- Fills the space round the lower end of a robot's shin tube, between the two fork plates of the ankle, and keeps the tube central and upright. Two pieces share each ankle.
- Datum: the ankle's axis; heights go up from it.
- Fork plates: inner faces 28 mm apart, 37 mm wide, up to height 54.
- Tube: 22 mm outside, 1 mm wall, midway between the plates; its end is at height 31.
- A 4 mm steel dowel runs through both plates and the tube at height 41. It carries the load, up to 700 N along the tube.
- The plates have 3.4 mm holes at heights 33 and 49, 14.2 mm to each side of the middle.
- Room: from height 26 to 60, less a corner at the lower front: with the toes 35° up, the foot's sensor box reaches height 26.4 at 15.5 mm from the middle, and 28.5 at 18.5 mm.
- Four pieces a year; dry floor, indoors.

With a steel dowel taking the load along the tube, this piece only has to keep the tube central and upright, so I print it solid in PETG. The dowel passes through a 4.5 mm hole and never bears on the plastic. The 700 N goes from the tube's walls to the plates, at 88 MPa in the tube.

Two like halves meet across the tube. Each is 13.5 mm thick, so a 1 mm gap stays between them and the four M3 bolts through the plates can draw them onto the tube. The bore stops 3 mm above the bottom, and the tube's end stands on that floor while the dowel hole is reamed.

The block is as wide as the plates, 37 mm, and 26 mm high. Its lower corners are cut off by 3 mm, which leaves 1.3 mm to the foot's sensor box. Only 1.5 mm of plastic remains between bore and bolts, and 3 mm towards each plate. The bolts' preload does rest on the print and will fade with creep; the dowel doesn't depend on it.

The part in FreeCAD (millimetres):

```python
"""Ankle clamp. One of two like halves between the fork plates; its outer face is on z = 0, and y is the height over the ankle's axis. The tube stands on its floor."""

import FreeCAD as App
import Part
from FreeCAD import Vector

TUBE_D = 22
CLEAR = {2: 2.4, 2.2: 2.6, 2.9: 3.4, 3: 3.4, 4: 4.5, 5: 5.5}
FORK_IN = 14
FORK_Y = 18.5
FORK_Z = (28, 54)
FORK_BOLT_Y = 14.2
FORK_BOLT_Z = (33, 49)
CLAMP_FLOOR = 3
FORK_PIN_D = 4
FORK_PIN_Z = 41
Y = Vector(0, 1, 0)
BOTH = (-1, 1)


def mirrored(half):
    """An outline from its +x half."""
    return [*half, *((-x, y) for x, y in half[::-1] if x)]


def outline(points):
    """A polygon."""
    corners = [Vector(x, y, 0) for x, y in points]
    return Part.Face(Part.makePolygon(corners + corners[:1]))


def through(d, points, t):
    return [Part.makeCylinder(d / 2, t, Vector(x, y, 0)) for x, y in points]


FORK_BOLTS = [(s * FORK_BOLT_Y, z) for s in BOTH for z in FORK_BOLT_Z]

y, z = FORK_Y, FORK_Z
part = outline(mirrored([(y - 3, z[0]), (y, z[0] + 3), (y, z[1])])).extrude(Vector(0, 0, FORK_IN - 0.5))
tube = Part.makeCylinder(TUBE_D / 2, z[1] - z[0] - CLAMP_FLOOR, Vector(0, z[1], FORK_IN), -Y)
for hole in [tube, *through(CLEAR[3], FORK_BOLTS, FORK_IN), *through(FORK_PIN_D + 0.5, [(0, FORK_PIN_Z)], FORK_IN)]:
    part = part.cut(hole)

result = part.removeSplitter()
Part.show(result)
```
